- Moves 800 m³/h of air, drawn in at both ends, and makes 400 Pa when throttled.
- Datum: axis and mid-length; anticlockwise seen from +z.
- Speed 2,600 rpm, torque 0.49 Nm.
- Driven by a steel hub ring: a 1 mm flange at z 0 reaching radius 45 mm, with six 2.5 mm holes at radius 42.2 mm, and a collar of 74 mm outside diameter back to z -14. The ring is supplied loose.
- Inside the wheel, a rotor of radius 36.5 mm turns with it. Fixed parts reach radius 53 mm between z -15 and -33, and 41 mm beyond, as far as z -68.5. There the beams of the motor's bracket begin, which reach radius 53 mm, and 56 mm by z -72.
- Inlet mouths of 65 mm radius stand at z ±76.
- The housing comes as near as radius 81.7 mm.
- -25 to 50 °C.
- 50,000 a year, balanced after fitting.

At a blade radius of 73 mm the tips run at 19.9 m/s, and ρu² is 475 Pa, so forward-curved blades can reach the pressure. Each side has 55, curved on a 12.5 mm radius through about 60°. The wheel ends at z ±72, 4 mm from the inlet mouths.

Glass-filled PP is moulded round the steel ring and through its six holes, which lock the two together against torque. The tool draws both ways from a 2.6 mm disc. The blades therefore taper from 2.2 mm at the disc to 0.9 mm at the ends, about half a degree a side.

The tips feel ω²r = 5,400 m/s², some 550 g, so a ring ties the blade ends together. It is 2.2 mm thick, 4 mm wide and sits outside the blades, where slides can form it without trapping the cores. The blades' feet run inward along the disc to radius 48 mm.

The model, in CadQuery:

```python
"""Wheel."""

from math import cos, radians, sin
import cadquery as cq

BLADES, WHEEL_R, WHEEL_HALF, BLADE_IN, BLADE_FOOT, DISC = 55, 73, 72, 62, 48, 2.6
BLADE_ROOT, BLADE_TIP = 2.2, 0.9  # tapered for the draw
END_RING_W, END_RING_H = 2.2, 4
RING_T = 1
RING_R = 45
RING_BORE = 72
RING_END = -14
RING_HOLE, RING_HOLE_AT, RING_HOLE_ANGLES = 2.5, 42.2, range(30, 360, 60)  # the wheel is moulded through them
BURR = 0.1  # room for the trimmed edge of the ring's flange


def polar(r, angle):
    return r * cos(radians(angle)), r * sin(radians(angle))


def ring_of(r, angles):
    return [polar(r, a) for a in angles]


def turned(*points, rounds=()):
    """A body of revolution about z; rounds are (corner, radius)."""
    section = cq.Sketch().polygon([*points, points[0]])
    for corner, radius in rounds:
        nearest = cq.selectors.NearestToPointSelector((*points[corner], 0))
        section = section.reset().vertices(nearest).fillet(radius)
    return cq.Workplane("XZ").placeSketch(section.reset()).revolve(360, (0, 0, 0), (0, 1, 0))


def make_hub_ring(burr=0):
    """Its collar points to -z and seats on a shoulder of the rotor."""
    bore, top = RING_BORE / 2, RING_T / 2
    ring = turned((bore, top), (RING_R + burr, top), (RING_R + burr, -top), (bore + RING_T, -top), (bore + RING_T, RING_END), (bore, RING_END),
                  rounds=[(0, 3 * RING_T), (3, 2 * RING_T)])
    holes = (
        cq.Workplane("XY")
        .pushPoints(ring_of(RING_HOLE_AT, RING_HOLE_ANGLES))
        .circle(RING_HOLE / 2)
        .extrude(RING_T, both=True)
    )
    return ring.cut(holes)


def blade_section(z, thick):
    def on_arc(v, angle):
        x, y = polar(12.5 - v, angle - 90)
        return BLADE_IN + x, 12.5 + y

    low, high = -thick / 2, thick / 2
    return (
        cq.Workplane("XY", origin=(0, 0, z))
        .moveTo(BLADE_FOOT - 1, low)
        .lineTo(BLADE_IN, low)
        .threePointArc(on_arc(low, 36), on_arc(low, 72))
        .lineTo(*on_arc(high, 72))
        .threePointArc(on_arc(high, 36), (BLADE_IN, high))
        .lineTo(BLADE_FOOT - 1, high)
        .close()
        .val()
    )


def blade():
    """Radial at its foot, curved forward at its tip."""
    body = cq.Solid.makeLoft([blade_section(0, BLADE_ROOT), blade_section(WHEEL_HALF, BLADE_TIP)])
    ring = WHEEL_HALF - END_RING_H
    outline = turned((BLADE_FOOT, 0), (WHEEL_R, 0), (WHEEL_R, ring), (WHEEL_R + 1, ring + 1), (WHEEL_R + 1, WHEEL_HALF), (BLADE_IN + 1, WHEEL_HALF),
                     (BLADE_IN + 0.2, 3.5), rounds=[(5, 3), (6, 13)])
    return cq.Workplane(obj=body).intersect(outline).mirror("XY", union=True)


def wheel_form():
    """The wheel, before the hub ring takes its room."""
    ring, hub = WHEEL_HALF - END_RING_H, RING_BORE / 2 + RING_T
    one = blade().val()
    end_rings = turned((WHEEL_R, ring), (WHEEL_R + END_RING_W, ring + 0.2), (WHEEL_R + END_RING_W - 0.1, WHEEL_HALF),
                       (WHEEL_R + 0.1, WHEEL_HALF)).mirror("XY", union=True)
    disc = turned((hub + 3, 0), (hub + 3.2, -2), (RING_R + 1, -2), (RING_R + 2.5, -DISC / 2), (WHEEL_R + END_RING_W, -DISC / 2),
                  (WHEEL_R + END_RING_W, DISC / 2), (RING_R + 2.5, DISC / 2),
                  (RING_R + 1, 2), (hub + 3, 2), (hub + 2.6, 5.5), (hub - 0.1, 5.5), (hub - 0.2, -1), (hub + 1, -0.2))
    blades = cq.Workplane("XY").polarArray(0, 0, 360, BLADES).eachpoint(lambda loc: one.moved(loc))
    # four notches in the hub's inner edge, which end above the ring
    pins = cq.Workplane("XY", origin=(0, 0, 3)).polarArray(hub + 0.2, 45, 360, 4).circle(0.9).extrude(3)
    return end_rings.union(disc).union(blades).cut(pins)


wheel = wheel_form().cut(make_hub_ring(BURR))

result = wheel
```
